Inside a robot's head, this piece carries the electronics and anchors the cables that come up the neck. The datum is the rear face of an upright bracket, midway between its two M3 screws at ±18 mm. Two servos behind that face end 4.25 mm below datum. The main board, 76 × 58 mm, has M3 holes at ±22 mm, 11 and 61 mm back, its underside 6.5 mm up; cables plug in from below, 41 to 49 mm back. Two modules, 28 × 30 mm, face forward 64 mm back, centred 16 mm to each side, with 2 mm screws 10 mm to either side of their centres, 23.5 mm up. Neck cables rise about 60 mm back and need holding 29.5 and 37.5 mm below datum against a 10 N tug. One of them, a USB cable, comes round from the rear and plugs into a module's front. Side looms pass 47 mm out, 10.5 mm below. Three a year, indoors.

Boards lie flat, modules stand upright and cables hang below, so I join the three in one sintered PA12 piece, which needs no supports or tooling. A 2.5 mm tray starts 0.25 mm above the servos. At the front it thickens to a beam 8 mm high and 6.5 mm deep, which holds the M3 inserts for the bracket. Bosses 8 mm high lift the main board to its level, and a 30 × 38 mm opening lets its cables in from below. The rear wall carries the modules on short bosses. From the tray a 3 mm tongue hangs down, with a 9 mm waist for each tie so that it cannot slip. It widens to 30 mm at the root: 10 N at 33.5 mm gives 335 N mm on 45 mm³, or 7 MPa, about the same as at the upper waist. Headed pegs on two side horns hold the looms.

CAD program (build123d, mm):

```python
"""Board rack. The brief's datum lies at (0, 26, 13.5) here; y runs back and z up."""

import math
from collections import namedtuple
from build123d import *

X, Y, Z = Vector(1, 0, 0), Vector(0, 1, 0), Vector(0, 0, 1)
PILOT = 1.7
INSERT_D = 4
INSERT_L = 4
Servo = namedtuple("Servo", "name front tail width top ear_top ear_under bottom ear hole")
MICRO = Servo("Face servo", 6.1, 16.7, 12.2, 8.5, 12.5, 15, 31, 4.75, 2.5)
BUS_H = 34
BUS_HORN_T = 2


class Mount(namedtuple("Mount", "at out tail arm reach servo from_behind", defaults=(MICRO, False))):
    """Where a servo sits: its horn's face, shaft, tail, horn and the horn's length; and from which side its ears are screwed."""

    @property
    def plane(self):
        return Plane(self.at, self.tail, self.out)

    @property
    def pin(self):
        return self.at + self.arm * self.reach


TIE_POST, TIE_HEAD, TIE_ROOM = 3.4, 1.8, 4  # a square peg for a cable tie, how far its head stands out, and the width left for the tie
RACK_TIE = Vector(47, 28, 3)
NECK_SERVO = Vector(15, 62, -26)
BRACKET_Y = NECK_SERVO.Y - BUS_HORN_T - BUS_H
RACK_BOLTS = [(-18, 13.5), (18, 13.5)]
RACK_Z, RACK_BACK, RACK_TONGUE = (9.5, 12), 93, (84, 87)
TONGUE_W, TONGUE_TIES = 9, (-24, -16)  # the tongue's waists, one for each tie of the neck's cables
SERVO_BOARD_AT = Vector(0, 62, 20)
SERVO_BOARD_HOLES = [(x, y) for x in (-22, 22) for y in (-25, 25)]
MODULE_HOLES = [(-10, -11), (10, -11)]
HUB, SOUND = (Plane((x, RACK_BACK - 3, 48), X, -Y) for x in (16, -16))
CUT = Mode.SUBTRACT
STANDING = (Align.CENTER, Align.CENTER, Align.MIN)
FACING = Plane((0, 0, 0), X, -Y)


def block(x, y, z, mode=Mode.ADD, on=Plane.XY):
    """A box between the limits along the three axes of a plane."""
    with Locations(on.location * Pos(*(sum(span) / 2 for span in (x, y, z)))):
        Box(*(abs(b - a) for a, b in (x, y, z)), mode=mode)


def rounds(spots, d, span, mode=Mode.ADD, on=Plane.XY):
    """Bosses or holes at spots of a plane, between two heights over it."""
    with Locations(*[on.location * Pos(u, v, min(span)) for u, v in spots]):
        Cylinder(d / 2, abs(span[1] - span[0]), align=STANDING, mode=mode)


def raised(sketch, span, mode, on):
    extrude(on.offset(min(span)) * sketch, amount=abs(span[1] - span[0]), dir=on.z_dir, mode=mode)


def slab(outline, span, mode=Mode.ADD, on=Plane.XY, radius=0):
    """An outline on a plane, extruded between two heights."""
    with BuildSketch(mode=Mode.PRIVATE) as sketch:
        Polygon(*outline, align=None)
        if radius:
            fillet(sketch.vertices(), radius)
    raised(sketch.sketch, span, mode, on)


def bar(spots, width, span, mode=Mode.ADD, on=Plane.XY):
    """A round-ended strip through spots of a plane."""
    with BuildSketch(mode=Mode.PRIVATE) as sketch:
        for a, b in zip(spots, spots[1:]):
            with Locations(((a[0] + b[0]) / 2, (a[1] + b[1]) / 2)):
                SlotCenterToCenter(math.dist(a, b), width, rotation=math.degrees(math.atan2(b[1] - a[1], b[0] - a[0])))
    raised(sketch.sketch, span, mode, on)


def both(half):
    """A whole outline from its right half."""
    return half + [(-u, v) for u, v in half[::-1]]


def around(size):
    return -size / 2, size / 2


def insert_holes(spots, face, way, on=Plane.XY, deep=INSERT_L + 1.5):
    rounds(spots, INSERT_D, (face, face + way * deep), CUT, on)


def tie_post(at, way, root, lean):
    """A peg that stands out along way from its root, with a tie's place at its given point. Its head leans away from the bundle and keeps the tie on."""
    block(around(TIE_POST), around(TIE_POST), (-root, TIE_ROOM / 2), on=Plane(at, X, way))
    head = Plane(at + lean * TIE_HEAD / 2, X, way)
    block(*(around(TIE_POST + TIE_HEAD * abs(lean.dot(across))) for across in (head.x_dir, head.y_dir)), (TIE_ROOM / 2, TIE_ROOM / 2 + TIE_HEAD), on=head)


def servo_board_spots():
    return [(SERVO_BOARD_AT.X + x, SERVO_BOARD_AT.Y + y) for x, y in SERVO_BOARD_HOLES]


def flip(thing, side):
    """A point, plane or servo mount of the left side, on either side."""
    if isinstance(thing, Mount):
        return Mount(*(flip(v, side) for v in thing[:4]), *thing[4:])
    if isinstance(thing, Plane):
        return Plane(flip(thing.origin, side), flip(thing.x_dir, side), flip(thing.z_dir, side))
    return Vector(side * thing.X, thing.Y, thing.Z)


horn, edge = RACK_TIE.X + TIE_POST / 2, TONGUE_W / 2 + TIE_HEAD
with BuildPart() as rack:
    slab(both([(horn, BRACKET_Y), (horn, BRACKET_Y + 4), (28, BRACKET_Y + 4), (28, RACK_BACK + 2.5)]), RACK_Z)
    for side in (1, -1):
        tie_post(flip(RACK_TIE, side), -Z, RACK_Z[0] - RACK_TIE.Z, -Y - X * side)
    slab(both([(15, 44), (15, 82)]), RACK_Z, CUT, radius=4)
    block((-28, 28), (BRACKET_Y, BRACKET_Y + 6.5), (RACK_Z[0], 17.5))
    slab(both([(28, RACK_Z[0]), (28, 30), (30, 33), (30, 41)]), (-RACK_BACK - 2.5, -RACK_BACK), on=FACING)
    bar([(-3, 29), (3, 29)], 9, (-RACK_BACK - 2.5, -RACK_BACK), CUT, FACING)  # for the USB cable
    slab(both([(edge, -30), (edge, -12), (15, RACK_Z[0])]), [-y for y in RACK_TONGUE], on=FACING)  # the neck's cables are tied to this tongue
    for z in TONGUE_TIES:
        for side in (1, -1):
            block((side * TONGUE_W / 2, side * edge), RACK_TONGUE, (z - TIE_ROOM / 2, z + TIE_ROOM / 2), CUT)
    rounds(servo_board_spots(), 7, (RACK_Z[1], SERVO_BOARD_AT.Z))
    for module in (HUB, SOUND):
        rounds(MODULE_HOLES, 5, (-3, 0), on=module)
        rounds(MODULE_HOLES, PILOT, (-6, 0), CUT, module)
    insert_holes(servo_board_spots(), SERVO_BOARD_AT.Z, -1)
    insert_holes(RACK_BOLTS, -BRACKET_Y, -1, FACING)

result = rack.part
```
